Under each rotor of a farm drone, a box open at the bottom houses the motor's speed controller. We need the piece that closes it and carries the controller.

Take x outward along the arm from the rotor's axis, and y across. The box's rim runs from x = -84 to 49 and is 64 mm wide, with 5 mm corners. M3 screws come up through a flange below, at x = -38 and 41, y = ±28, pass this piece and enter the box. They allow up to 2 mm for it. The flange ends at x = -46. The arm's tube, 40 mm across, runs on along x below, its top 2.5 mm under this piece. Arm and box rise outward by 1.5°. The controller weighs 110 g and has M3 threads at x = -66, y = ±12. A heat pad above it is squeezed by 0.3 mm and pushes it down. The arm's leads rise at x = 22 through a 16 mm grommet. Rain can get in and must get out. Build 180 a year.

Everything here lies in one plane, so it is a laser-cut plate. I use 5052-H32, which stands wet farm air well, then tumble it to take off the cut edges and anodise it.

The outline follows the box's rim. At 1.5 mm it stays inside the 2 mm that the screws allow. Six 3.4 mm holes pass the M3 screws of box and controller, and a 16 mm hole takes the grommet. The controller's screws lie beyond the flange, but the arm's tube passes 6.5 mm below their holes and leaves no room for a driver. So the controller is screwed to the plate before the plate goes on the flange, and to change it the box's four screws come out first.

Two more 3.4 mm holes at x = -77, y = ±24 drain the inboard corners, outside the controller's screws.

No screw holds the plate to the box inboard of x = -38, so the heat pad's push can bow that end down. I accept this for now and will measure the pad's contact on the first sample.

CAD program (OpenSCAD, mm):

```openscad
// Saddle floor.

$fn = 96;

ARM_TIP = 49;
SADDLE_X = [-84, ARM_TIP];
SADDLE_W = 64;
SADDLE_R = 5;
FLOOR_T = 1.5;
SADDLE_SCREWS = [for (x = [-38, 41], y = [-28, 28]) [x, y]];
WIRE_HOLE_X = 22;
WIRE_HOLE_D = 16;
ESC_SCREWS = [[-66, -12], [-66, 12]];
SADDLE_DRAINS = [[-77, -24], [-77, 24]];
SCREW_HOLE_D = 3.4;

module saddle_outline() {
    offset(r = SADDLE_R)
        offset(delta = -SADDLE_R)
            translate([SADDLE_X[0], -SADDLE_W / 2])
                square([SADDLE_X[1] - SADDLE_X[0], SADDLE_W]);
}

// Round holes at the given centres.
module holes(centres, d) {
    for (c = centres)
        translate(c)
            circle(d = d);
}

linear_extrude(height = FLOOR_T)
    difference() {
        saddle_outline();
        holes(concat(SADDLE_SCREWS, ESC_SCREWS, SADDLE_DRAINS), SCREW_HOLE_D);
        holes([[WIRE_HOLE_X, 0]], WIRE_HOLE_D);
    }
```
